Protect the encoder at the back of a servo motor from coolant, chips and knocks, and carry its cable socket. 3,000 a year.

All depths run rearward from the motor's rear face. A spigot of 79.93 stands 9 out of that face, with an O-ring of 1.5 cord centred at 4. Four blind M4 threads lie at ±38 from the axis both ways. The encoder is 56 across and ends at 36; its plug and a loop of cable need room to 54.

The socket's base is 28 square and sits level, 43 above the axis, centred at 46 deep and 7 to the left, seen from the shaft end. It has an 18 mm pilot, its own face seal, and four M3 screws on a 22.6 square that enter 4.5 mm.

Keep within 100 across and 70 deep. The skin gets hot enough to burn a hand; a label on top of the motor's housing warns of it.

A thin closed cup with a flange is a natural die casting, and A380 fills it well. I give it 1 degree of draft outside and 1.5 inside. It ends 62 behind the face with a 3 mm end wall, which leaves 59 inside for the cable loop.

The mouth is bored to 80, 10 deep, and opens to 81.6 over the first 2 mm so that the O-ring isn't cut. A foot 93 square and 5 thick takes the four M4 screws.

The barrel is 89 across with four flat ribs, 90 over the flats at the foot. The top rib gives metal for a level seat, milled at 43. Under one pair of socket screws the wall is only about 5 mm, and a tapped hole needs 7 with its drill point. Two inner ribs, 8 wide and 30 long, reach 11 below the seat, so all four threads stay blind and the cover stays tight.

CAD program (CadQuery, mm):

```python
"""Encoder cover. z runs toward the shaft end, with the motor's rear face at z = -214, and y is up."""

from math import radians, tan
import cadquery as cq

RING_MOUTH, RING_LEAD = 1.6, 2  # a bore that takes an O-ring opens by so much, over so long
PITCH = {2: 0.4, 3: 0.5, 4: 0.7, 5: 0.8, 12: 1.75}
CLEAR = {2: 2.4, 3: 3.4, 4: 4.5, 5: 5.5}
RUN_OUT = 2  # pitches drilled past a blind thread
DRILL_POINT = 140
REAR_Z = -214
COVER_SPIGOT_D = 80
COVER_Z, COVER_WALL, COVER_DRAFT = -276, 3, 1
COVER_HALF, COVER_RIB_W, COVER_BARREL_D = 45, 44, 89
COVER_FOOT, COVER_FOOT_T, COVER_SCREW_PITCH, COVER_BORE_Z = 93, 5, 76, -224
BOSS_W, BOSS_DEPTH, BOSS_L = 8, 11, 30  # inner ribs that keep the socket's screw holes blind
SIGNAL_AT = (-7, 43, -260)
SIGNAL_SEAT_L = 34
SOCKET_PITCH = 22.6
SOCKET_WAY_D = 18


def corners(w, h):
    return [(w / 2, h / 2), (-w / 2, h / 2), (-w / 2, -h / 2), (w / 2, -h / 2)]


COVER_SCREWS = corners(COVER_SCREW_PITCH, COVER_SCREW_PITCH)
SOCKET_SCREWS = corners(SOCKET_PITCH, SOCKET_PITCH)
SIGNAL_SEAT = cq.Plane(origin=SIGNAL_AT, xDir=(0, 0, 1), normal=(0, 1, 0))
SOCKET_SEAT_THREAD = (3, 5.5)


def forward(z):
    """The workplane of a face at station z that looks toward the shaft end."""
    return cq.Workplane("XY", origin=(0, 0, z))


def half_section(points):
    """A profile of (diameter, z) points, to be revolved about z."""
    return cq.Workplane("XZ").polyline([(d / 2, z) for d, z in points]).close()


def rounded_rect(w, h, r):
    return cq.Sketch().rect(w, h).vertices().fillet(r).reset()


def point_length(d):
    return d / 2 / tan(radians(DRILL_POINT / 2))


def core_depth(d, depth):
    return depth + RUN_OUT * PITCH[d]


def tapped_hole(d, depth, way=-1):
    """A blind thread with its core hole, from z = 0 along way."""
    core, floor = d - PITCH[d], core_depth(d, depth)
    steps = [(0, 0), (d, 0), (d, depth), (core, depth), (core, floor), (0, floor + point_length(core))]
    return half_section([(across, way * z) for across, z in steps]).revolve()


def cover_section(inset):
    """The cover's barrel with its four flat ribs."""
    across, rib, r = 2 * (COVER_HALF - inset), COVER_RIB_W - 2 * inset, 3 - inset
    inner = cq.selectors.BoxSelector((-40, -40, -1), (40, 40, 1))  # leaves out the ribs' outer corners
    return (
        cq.Sketch()
        .rect(across, rib)
        .rect(rib, across)
        .clean()
        .vertices(-inner)
        .fillet(r)
        .reset()
        .circle(COVER_BARREL_D / 2 - inset)
        .clean()
        .vertices(inner)
        .fillet(1.5)
        .reset()
    )


def cover_room(stock):
    slope, mouth_z, mouth_d, floor_z = tan(radians(COVER_DRAFT)), REAR_Z + stock, COVER_SPIGOT_D - 1, COVER_Z + COVER_WALL
    room = half_section(
        [(0, mouth_z), (mouth_d, mouth_z), (mouth_d - 3 * slope * (mouth_z - floor_z), floor_z), (0, floor_z)]
    ).revolve()
    # two ribs under the socket's screws
    ribs = (
        forward(floor_z)
        .pushPoints([(SIGNAL_AT[0] + side * SOCKET_PITCH / 2, SIGNAL_AT[1]) for side in (1, -1)])
        .placeSketch(rounded_rect(BOSS_W, 2 * BOSS_DEPTH, 3))
        .extrude(BOSS_L, taper=1.5 * COVER_DRAFT)
    )
    room = room.cut(ribs)
    wall = max(room.faces().vals(), key=lambda face: face.Area())
    room = room.newObject([edge for edge in wall.Edges() if abs(edge.Length() - BOSS_L) < 1]).fillet(0.8)
    return room.faces("<Z").edges().fillet(0.7)


def cover_casting(stock=0):
    """The encoder cover as it leaves the die; stock lies on the face that meets the motor."""
    slope, mouth_z, foot_z = tan(radians(COVER_DRAFT)), REAR_Z + stock, REAR_Z - COVER_FOOT_T
    barrel = (
        forward(foot_z)
        .placeSketch(
            cover_section(0),
            cover_section(slope * (foot_z - COVER_Z)).moved(cq.Location(cq.Vector(0, 0, COVER_Z - foot_z))),
        )
        .loft(ruled=True)
        .edges("<Z")
        .fillet(1.5)
    )
    # foot with the four screw ears
    foot = (
        forward(mouth_z)
        .placeSketch(rounded_rect(COVER_FOOT, COVER_FOOT, 7))
        .extrude(foot_z - mouth_z, taper=2 * COVER_DRAFT)
    )
    casting = barrel.union(foot)
    underside = casting.faces("|Z").faces(">Z[-2]").val()
    casting = casting.newObject(underside.innerWires()[0].Edges()).fillet(1)
    return casting.cut(cover_room(stock))


cover = cover_casting().cut(
    half_section([(0, REAR_Z), (COVER_SPIGOT_D + RING_MOUTH, REAR_Z), (COVER_SPIGOT_D, REAR_Z - RING_LEAD),
                  (COVER_SPIGOT_D, COVER_BORE_Z), (0, COVER_BORE_Z)]).revolve()
)
cover = cover.cut(forward(REAR_Z).pushPoints(COVER_SCREWS).circle(CLEAR[4] / 2).extrude(-COVER_FOOT_T))
# level seat for the signal socket
cover = cover.cut(cq.Workplane(SIGNAL_SEAT).rect(SIGNAL_SEAT_L, 2 * COVER_HALF).extrude(COVER_WALL))
cover = cover.cut(cq.Workplane(SIGNAL_SEAT).circle(SOCKET_WAY_D / 2).extrude(-4 * COVER_WALL))
socket_thread = tapped_hole(*SOCKET_SEAT_THREAD).val()
cover = cover.cut(
    cq.Workplane(SIGNAL_SEAT).pushPoints(SOCKET_SCREWS).eachpoint(lambda loc: socket_thread.moved(loc), True)
)

result = cover
```
